This plate is the gripping face of a small arm's jaw and backs a 2 mm sheet of soft foam. The jaw is a level plate, 3 mm thick, with a straight seat 29 mm long and a tab in the middle of it, 10 mm wide and 3 mm long. Things to be gripped are 20 to 60 mm wide and stand on the table, which the jaw itself cannot reach: with the arm fully down, the middle of its tip is 39 mm above the table on paper, and about 36 mm with the pivots' play. The squeeze is 1 to 4 N, or 8 N in a shove. The learner should be able to choose whether the face stands upright or lies along the jaw. Make 40,000 a year.

To get down to the table, the face must hang well below the jaw. The plate is 30 mm wide and 50 mm tall, and its slot sits 14 mm from the top, so 36 mm hangs below the jaw's middle.

A second slot, in the centre and at right angles to the first, lets the learner fit the plate lengthwise instead. It then stands 30 mm tall and reaches only 15 mm down.

Both slots are 11 x 3.2 mm for the 10 x 3 mm tab. The extra length keeps the tab's square corners clear of the slot's 0.8 mm radii. Routed 3 mm plywood matches the tab's length, so the tab ends flush and the foam lies flat over it. The outer corners have a 0.5 mm radius.

CAD program (build123d, mm):

```python
"""Pad plate."""

from build123d import *

PLY = 3  # sanded to 0.1
GLUE_SLOT = 3.2
RELIEF = 0.8
MORTISE_OVER = 1  # a closed slot is so much longer than its tab
PAD_W = 30
PAD_H = 50
PAD_CORNER = 0.5
PAD_SLOT = 10
PAD_DROP = 14


def mortise(centre, length, angle=0):
    """A plain closed slot for a tab of that length, whose corners stop just short of the slot's round ones."""
    with Locations(Location(centre, angle)):
        RectangleRounded(length + MORTISE_OVER, GLUE_SLOT, RELIEF, mode=Mode.SUBTRACT)


with BuildPart() as pad:
    with BuildSketch():
        RectangleRounded(PAD_W, PAD_H, PAD_CORNER)
        mortise((0, PAD_H / 2 - PAD_DROP), PAD_SLOT)
        mortise((0, 0), PAD_SLOT, 90)  # for fitting the pad crosswise
    extrude(amount=PLY)

result = pad.part
```
